- Holds a flight battery in the open-ended bay of a small quadcopter, with no latch or strap.
- Datum: middle of the mounting face, a flat adhesive film under a circuit board; x is the way the battery slides in, z up.
- Battery: 20 mm wide, 8.5 mm thick, 8.9 g; top face at z -4.7, leading end at x 14.4 when home. Packs only 7.5 mm thick must hold too.
- The bay is 20.4 mm wide; the board ends at x -13.5 and 15.5.
- A crash at 625 m/s² asks 5.5 N along x.
- The battery goes in and out by hand several times a day.
- 250 a year.

A soft wedge does the work of a latch and takes up the difference between packs. The pad is EPDM sponge, 7 mm thick when free. Over an 8.5 mm pack it is squeezed to 4.7 mm, by a third. Over a 7.5 mm pack it still gives up 1.3 mm, or 19%.

A square end would catch the incoming battery. The pad therefore starts 3 mm thick, 1.7 mm clear of the battery's top, and slopes to full thickness over 12 mm. Its 22 mm length leaves 10 mm at full thickness. The 22 x 10 mm back gives the adhesive 220 mm² against the drag.

The side profile is laser-cut from 10 mm sheet, so the ramp comes with the outline. The hold against 5.5 N needs a pull test.

The part in CadQuery (millimetres):

```python
"""Cell pad, drawn on its side: x is the way the battery slides in, y is up, and the width runs along z from 0.
The origin is the middle of one long edge of the mounting face, half the width from the brief's datum."""

import cadquery as cq

CELL_PAD = (7, 22, 10, 3, 12)  # between control board and flight cell; it grips packs from 7.5 mm thick


def pad_profile(thickness, length, width, thin_end, ramp):
    """Side of a pad that is stuck on by its long back. The cell comes from -x, past the thin end, and rides up the ramp."""
    return [(length / 2, 0), (length / 2, -thickness), (ramp - length / 2, -thickness), (-length / 2, -thin_end), (-length / 2, 0)]


sizes = CELL_PAD

result = cq.Workplane("XY").polyline(pad_profile(*sizes)).close().extrude(sizes[2])
```
